A robot's outer arm is an open tray full of motors, belts and a tall lift. It needs a cover that lifts off without unplugging anything inside. Datum: elbow axis at the tray's rim face, x toward the tool, in mm.

- Rim: x −106 to 692, 264 wide at x 208. A gasket lifts the cover 2.8.
- Two 8 mm thick rails with thread inserts belong inside the cover's long edges; twelve screws enter them from below.
- Inside: motors up to 150 high between x −50 and 430. The lift needs 500 in height from x 439 to 551 and about 460 on to x 637, and is 170 wide at x 488.
- A connector plate on its own legs, x 63 to 237, lies in a plane 232 high at x 0 that falls by 0.08. A gasket, 1 thick when pressed, seals it to the cover's underside. Its fittings must stay reachable, and six M4 at (69, ±51), (141, ±56.5) and (230, ±35) join it to the cover.
- Height limit 650. IP54, flame-retardant, knocks from passing loads. 400 a year.

The cover is low over the motors and over 500 mm deep at the lift. A thermoformed sheet would thin in that deep, narrow tower, so I mould it in flame-retardant ABS.

- The wall is about 4 mm. The sides lean by 0.039, about 2.2°, to leave the deep mould.
- A sloping deck covers the motors, and a tower the lift. Broad bevels narrow both toward the top, and the outer edges have 4 mm rounds.
- The rim widens and is rebated inside for the rails, which are cemented in. Screw bosses moulded behind the skin would leave sink marks.
- A pad, raised 15 mm on the deck, has a window for the fittings. Round it six 6.4 mm holes take sleeves, so the screws don't squeeze the plastic.
- Along the tower's crest runs a channel with five ribs.

Nothing electrical is fixed to the hood, so it lifts straight off.

CAD program (CadQuery, mm):

```python
"""Hood. Its origin lies on the elbow axis at floor level, 575 under the tray's rim face."""

from math import atan2, degrees, hypot, sqrt
import cadquery as cq

PLAN_REAR, PLAN_REAR_CORNER = -100, (-92, 77)
PLAN_WIDEST, PLAN_REAR_R, PLAN_FRONT_R = (208, 126), 940, 2460
PLAN_FRONT, PLAN_FRONT_CORNER = 686, (664, 83)
PLAN_CORNER_R = 20
TRAY_TOP_Z = 575
RIM_PROUD = 6
HOOD_RIM_Z, HOOD_WALL_Z, HOOD_LAND = 589, 596, 3  # the gate is cut off an upright land at the rim's foot
HOOD_WALL, HOOD_DRAFT, HOOD_ROUND = 4, 0.039, 4
RAIL_T = 8
RAIL_PROUD = 2.4
DECK_Z, DECK_FALL = 797, 0.08  # over the elbow axis
TOWER_FOOT, TOWER_PEAK, TOWER_BROW = (384, 18), (431, 1137, 45), (669, 1061, 78)
HOOD_BEVEL = [((95, 122, 797, 0), (105, 151, 740, 0)), ((185, 95, 782, 30), (197, 124, 724, 30)), ((385, 82, 766, 18), (412, 117, 706, 14)),
              ((431, 60, 1137, 45), (455, 96, 1070, 16)), ((663, 41, 1063, 76), (588, 80, 1026, 26)), ((680, 41, 683, 6), (598, 91, 691, 6))]
HOOD_ROUNDS, CHANNEL_LIP = [(-78, 0, 803), (280, 88, 775), (670, 42, 850), (300, 118, 721), (594, 86, 850), (-93, 0, 685)], [(550, 39, 1098)]
LEDGE_Z, LEDGE_FALL = 676, 12
CHANNEL_DEPTH, CHANNEL_REAR_DEPTH, CHANNEL_END_Z = 17, 10, 923
CHANNEL_MOUTH, CHANNEL_FLOOR = (24, 0.125), (14, 0.11)  # half width at the front, and how it widens rearward
RIB_H, RIBS = 3, 5
PAD_H = 15
PAD_FOOT = [(5, 58), (141, 92), (290, 50)]
PAD_TOP = [(50, 59), (141, 66), (246, 43)]
PAD_WINDOW = [(76, 45), (141, 50), (223, 31)]
PAD_SCREWS = [(69, 51), (141, 56.5), (230, 35)]
USER_SLEEVE = (4.3, 6, 5)
FOAM_STOP = (4.3, 7, 2.8)
HOOD_Z = TRAY_TOP_Z + FOAM_STOP[2]


def both_sides(points):
    """The points on the right, then their mirror images back along the left."""
    return [(x, -y, *rest) for x, y, *rest in points] + list(points)[::-1]


def level(z):
    return cq.Plane.XY(origin=(0, 0, z))


def loft(sections):
    return cq.Workplane(obj=cq.Solid.makeLoft(sections, True))


def outline(corners, plane):
    """A flat outline through corners (x, y) or (x, y, radius)."""
    area = sum(a[0] * b[1] - b[0] * a[1] for a, b in zip(corners, [*corners[1:], corners[0]]))
    points = [corner[:2] for corner in (corners if area > 0 else corners[::-1])]
    face = cq.Face.makeFromWires(cq.Wire.makePolygon(points, close=True))
    for x, y, *radius in corners:
        if radius and radius[0]:
            nearest = min(face.Vertices(), key=lambda v: hypot(v.X - x, v.Y - y))
            face = face.fillet2D(radius[0], [nearest])
    return face.outerWire().moved(cq.Location(plane))


def moved_in(corners, by):
    """Corners (x, y, radius) of an anticlockwise outline, each side moved inward."""
    result = []
    for before, (x, y, radius), after in zip([corners[-1], *corners], corners, [*corners[1:], corners[0]]):
        a = cq.Vector(x - before[0], y - before[1]).normalized()
        b = cq.Vector(after[0] - x, after[1] - y).normalized()
        shift = cq.Vector(-a.y - b.y, a.x + b.x) * (by / (1 + a.dot(b)))
        result.append((x + shift.x, y + shift.y, radius and max(radius - (by if a.cross(b).z > 0 else -by), 1)))
    return result


def edges_near(part, points):
    edges = part.edges().vals()
    return [min(edges, key=cq.Vertex.makeVertex(*point).distance) for point in dict.fromkeys(both_sides(points))]


def plan(z, inset=0.0, corner=PLAN_CORNER_R):
    """Tray and hood in plan."""
    x, half = PLAN_WIDEST
    side = lambda at, r: (at, half - r + sqrt((r - inset) ** 2 - (at - x) ** 2))
    right = lambda point: (point[0], -point[1])
    rear = side(PLAN_REAR_CORNER[0] + inset, PLAN_REAR_R)
    front = side(PLAN_FRONT_CORNER[0] - 0.6 * inset, PLAN_FRONT_R)
    widest = (x, half - inset)
    wire = (
        cq.Workplane(level(z))
        .moveTo(*right(rear))
        .threePointArc(right(side(50, PLAN_REAR_R)), right(widest))
        .threePointArc(right(side(450, PLAN_FRONT_R)), right(front))
        .threePointArc((PLAN_FRONT - inset, 0), front)
        .threePointArc(side(450, PLAN_FRONT_R), widest)
        .threePointArc(side(50, PLAN_REAR_R), rear)
        .threePointArc((PLAN_REAR + inset, 0), right(rear))
        .close()
        .val()
    )
    face = cq.Face.makeFromWires(wire)
    return face.fillet2D(corner, [vertex for vertex in face.Vertices() if abs(vertex.X - x) > 1]).outerWire()


DECK = cq.Location((0, 0, DECK_Z), (0, 1, 0), degrees(atan2(DECK_FALL, 1)))


def over_deck(z):
    return cq.Plane(DECK * cq.Location((0, 0, z)))


def side_outline(corners, y_of):
    """An outline given from the side as (x, z, radius), laid in the plane y = y_of(x, z)."""
    origin = cq.Vector(0, y_of(0, 0), 0)
    along, up = cq.Vector(1, y_of(1, 0), 0) - origin, cq.Vector(0, y_of(0, 1), 1) - origin
    plane = cq.Plane(origin, along, along.cross(up))
    return outline([(*plane.toLocalCoords(cq.Vector(x, y_of(x, z), z)).toTuple()[:2], radius) for x, z, radius in corners], plane)


def hood_profile():
    """Deck and tower from the side, anticlockwise."""
    deck = lambda x: DECK_Z - DECK_FALL * x
    front = TOWER_BROW[0] + HOOD_DRAFT * (TOWER_BROW[1] - 540)
    return [(-130, 540, 0), (front, 540, 0), TOWER_BROW, TOWER_PEAK, (TOWER_FOOT[0], deck(TOWER_FOOT[0]), TOWER_FOOT[1]), (-130, deck(-130), 0)]


def hood_bevel(wall, side):
    """What the broad bevel takes off one side, from the deck over the tower and down its front."""
    sections = []
    for y_of in (lambda x, z: 33 + 0.115 * (675 - x) - 0.02 * (z - 850), lambda x, z: 99 + 0.135 * (598 - x) - 0.035 * (z - 687)):
        corners = []
        for top, low in HOOD_BEVEL:
            off = [point[1] - y_of(point[0], point[2]) for point in (top, low)]
            x, _, z, radius = (a + (b - a) * off[0] / (off[0] - off[1]) for a, b in zip(top, low))
            corners.append((x, z, radius))
        corners += [(corners[-1][0] + 150, corners[-1][1] - 12, 0), (corners[-1][0] + 150, 1300, 0), (corners[0][0], 1300, 0)]
        sections.append(side_outline(moved_in(corners, -0.75 * wall), lambda x, z: side * (y_of(x, z) - 0.68 * wall)))
    return loft(sections).clean()


def hood_ledge(wall):
    """What the rear loses above the ledge, which dies away into both sides."""
    def section(plane, inset):
        scale = 1 / plane.xDir.x
        at = lambda x, y, side=1: (x * scale, side * y)
        corner, middle, end = (inset - 81, 66 - 0.65 * inset), (55, 110.5 - 1.03 * inset), (110, 122 - 1.02 * inset)
        wire = (
            cq.Workplane(plane)
            .moveTo(*at(*corner, -1))
            .threePointArc(at(*middle, -1), at(*end, -1))
            .lineTo(*at(*end))
            .threePointArc(at(*middle), at(*corner))
            .threePointArc(at(inset - 87, 0), at(*corner, -1))
            .close()
            .val()
        )
        face = cq.Face.makeFromWires(wire)
        return face.fillet2D(16 - wall, [vertex for vertex in face.Vertices() if vertex.X < 0]).outerWire()

    sloping = lambda z: cq.Plane(cq.Location((0, 0, z), (0, 1, 0), LEDGE_FALL))
    top = LEDGE_Z - 0.35 * wall
    block = outline([(-140, -150), (85, -150), (85, 150), (-140, 150)], sloping(top - 24))
    return cq.Workplane(obj=cq.Solid.extrudeLinear(block, [], cq.Vector(0, 0, 260))).cut(
        loft([section(sloping(top - 26), wall - 19), section(sloping(top), wall), section(level(1000), wall + HOOD_DRAFT * (1000 - LEDGE_Z))])
    )


def channel_line(depth, rear_depth, end_z):
    """The tower's crest, sunk by depth, from its rear end to its front end."""
    _, foot, brow, peak, knee, _ = moved_in(hood_profile(), depth)
    on = lambda a, b, z, shift=0: (a[0] + (b[0] - a[0]) * (z - a[1]) / (b[1] - a[1]) + shift, z, 5)
    back = rear_depth - depth
    return [on(knee, peak, end_z - 12, back), (peak[0] + back, peak[1] - 0.34 * back, peak[2]), brow, on(foot, brow, end_z)]


def hood_channel(wall):
    """The channel along the tower's crest; on the outside it has ribs."""
    def section(width, share, depth, rear_depth, end_z):
        line = channel_line(depth, rear_depth, end_z)
        corners = [(line[0][0] - 40, line[0][1] - 45, 0), *line, (line[-1][0] + 40, line[-1][1] - 45, 0), (760, 1250, 0), (340, 1250, 0)]
        return side_outline(corners, lambda x, z: share * (width[0] + width[1] * (675 - x) + 0.6 * wall))

    sunk = 0.8 * wall
    mouth = (CHANNEL_MOUTH, sunk - 1, sunk - 1, CHANNEL_END_Z - sunk)
    floor = (CHANNEL_FLOOR, CHANNEL_DEPTH + wall, CHANNEL_REAR_DEPTH + wall, CHANNEL_END_Z + 22 - wall / 2)
    channel = loft([section(sizes[0], share, *sizes[1:]) for sizes, share in ((mouth, -1), (floor, -1), (floor, 1), (mouth, 1))]).clean()
    for k in range(0 if wall else RIBS):
        middle, sections = (2 * k + 1 - RIBS) / (RIBS + 0.6), []
        for step, rise in ((-0.16, -0.5), (0, RIB_H), (0.16, -0.5)):
            rear, peak, brow, front = channel_line(CHANNEL_DEPTH - rise, CHANNEL_REAR_DEPTH + 1, CHANNEL_END_Z + 60)
            back = rise + 1
            corners = [(*rear[:2], 0), peak, (brow[0] - back, brow[1] + 0.34 * back, brow[2] - 3 * back), (front[0] - back, front[1], 0)]
            sections.append(side_outline(corners, lambda x, z: (middle + step) * (CHANNEL_FLOOR[0] + CHANNEL_FLOOR[1] * (675 - x))))
        channel = channel.cut(loft(sections))
    return channel


def rim_plan(z, proud):
    return plan(z, -proud, PLAN_CORNER_R + proud)


def hood_body(wall=0.0):
    """The hood's outside, or with a wall the room in it."""
    foot = HOOD_Z - 5 if wall else HOOD_Z + 2
    profile = outline(moved_in(hood_profile(), wall), cq.Plane.XZ(origin=(0, 150, 0)))
    body = (
        loft([plan(z, wall + HOOD_DRAFT * (z - HOOD_RIM_Z), PLAN_CORNER_R - wall) for z in (foot, TOWER_PEAK[1])])
        .clean()
        .intersect(cq.Workplane(obj=cq.Solid.extrudeLinear(profile, [], cq.Vector(0, -300, 0))))
        .cut(hood_ledge(wall))
    )
    for side in (1, -1):
        body = body.cut(hood_bevel(wall, side))
    if not wall:
        body = body.newObject(edges_near(body, HOOD_ROUNDS)).fillet(HOOD_ROUND)
    body = body.cut(hood_channel(wall))
    if not wall:
        body = body.newObject(edges_near(body, CHANNEL_LIP)).fillet(HOOD_ROUND / 2)
    body = body.union(loft([outline([(x, y, 8) for x, y in both_sides(points)], over_deck(z - wall)) for points, z in ((PAD_FOOT, -0.5), (PAD_TOP, PAD_H))]))
    if wall:
        # Inside of the rim, with the rebate for the rails
        shoulder = 0.4 * wall
        body = body.union(loft([rim_plan(foot, RAIL_PROUD + 0.45), rim_plan(HOOD_Z + RAIL_T, RAIL_PROUD + 0.2)]))
        return body.union(loft([rim_plan(HOOD_Z, RAIL_PROUD - 0.8), rim_plan(HOOD_RIM_Z - shoulder, RAIL_PROUD - 1), rim_plan(HOOD_WALL_Z + 1 - shoulder, -wall - 1.2)]))
    return body.union(loft([*(plan(z, -RIM_PROUD - 0.4, PLAN_CORNER_R + 6) for z in (HOOD_Z, HOOD_Z + HOOD_LAND)), plan(HOOD_RIM_Z, -RIM_PROUD, PLAN_CORNER_R + 6), plan(HOOD_WALL_Z + 1, 1.2)]))


def hood_window():
    plane = over_deck(PAD_H - HOOD_WALL - 0.5)
    opening = outline([(x, y, 5) for x, y in both_sides(PAD_WINDOW)], plane)
    return cq.Workplane(obj=cq.Solid.extrudeLinear(opening, [], plane.zDir * (HOOD_WALL + 1), -8))


def hood_plate_holes():
    """User plate sleeves."""
    return cq.Workplane(over_deck(PAD_H)).pushPoints(both_sides(PAD_SCREWS)).circle((USER_SLEEVE[1] + 0.4) / 2).extrude(-(HOOD_WALL + 1))


hood = hood_body().cut(hood_body(HOOD_WALL)).cut(hood_window()).cut(hood_plate_holes())

result = hood
```
